A robot's wrist swings between two cheeks. A gear unit on the left fixes its axis; on the right it needs a second support that does not fight the first.

Datum: the machined seat on the outside of the right cheek, distances inward.
- The cheek has an 80 mm bore, 7 mm long, and six M4 threads on a 91 mm circle. The seat is 104 mm across.
- A sealed ball bearing, 60 × 78 × 10 mm, sits in the wrist from 10 to 20 mm.
- Radial load: up to about 1.5 kN. Swing: ±115°.
- Wires and a narrow bracket pass through the middle and turn with the wrist; they need a 45 mm opening.
- Outside the seat, 8 mm is free below the moving wires.
- Coolant mist may get in. Build rate: 500 robots a year, one each.

Two rigid supports never line up exactly, so this one must find its place before it is fixed. Its pilot is 79.7 mm in the 80 mm bore, which lets it settle by 0.15 mm each way before six M4 screws clamp the flange.

The journal is 59.96 mm, a slip fit for the bearing, and is bonded with retaining compound once everything has settled. The shoulder behind it stops 0.5 mm short of the bearing, so nothing is pushed sideways.

A 52 mm bore leaves room for the wires and a 4 mm wall. That is ample: 1.5 kN at 5.5 mm from the shoulder gives only about 0.9 MPa of bending. C45 is chosen because it expands with the bearing's ring and keeps the bond unstressed. The 100 mm flange is 4 mm thick. Journal and pilot are turned in one chucking so that they share an axis; blackening alone does not stop rust in coolant mist, so all but the journal and the flange's clamped face gets a film of rust-preventive wax before assembly.

CAD program (CadQuery, mm):

```python
"""Trunnion. z = 0 is the seat on the cheek and z looks outward, so the brief's inward distances are negative here."""

import cadquery as cq

CLEAR = {3: 3.4, 4: 4.5, 5: 5.5, 6: 6.6, 8: 9, 10: 11, 12: 13.5}
PLAY = 0.04  # comes off the small pilots
LEAD_IN = 0.5
RIGHT_INNER = -66
WRIST_RIGHT = -63
BEARING_SIZE = (60, 78, 10)
TRUNNION_SEAT = -73
TRUNNION_D = 80
TRUNNION_PLAY, BEARING_FLOAT = 0.3, 0.5  # trunnion and bearing settle free of strain before they are clamped and bonded

JOURNAL = TRUNNION_SEAT - WRIST_RIGHT


def step(d, end):
    """A round step from the seat inward, with a lead-in at its end."""
    return cq.Workplane("XY").circle(d / 2).extrude(end).faces("<Z").edges().chamfer(LEAD_IN)


trunnion = (
    cq.Workplane("XY")
    .circle(50)
    .extrude(4)
    .edges("%CIRCLE")
    .chamfer(LEAD_IN)
    .union(step(TRUNNION_D - TRUNNION_PLAY, TRUNNION_SEAT - RIGHT_INNER))
    .union(step(2 * 33, JOURNAL + BEARING_FLOAT))
    .union(step(BEARING_SIZE[0] - PLAY, JOURNAL - BEARING_SIZE[2]))
)

# Bore
trunnion = (
    trunnion.faces(">Z")
    .workplane(origin=(0, 0, 0))
    .hole(2 * 26)
    .edges(cq.selectors.RadiusNthSelector(0))
    .chamfer(LEAD_IN)
)

# Clearance holes
trunnion = (
    trunnion.faces(">Z")
    .workplane(origin=(0, 0, 0))
    .polarArray(91 / 2, 30, 360, 6)
    .hole(CLEAR[4])
)

result = trunnion
```
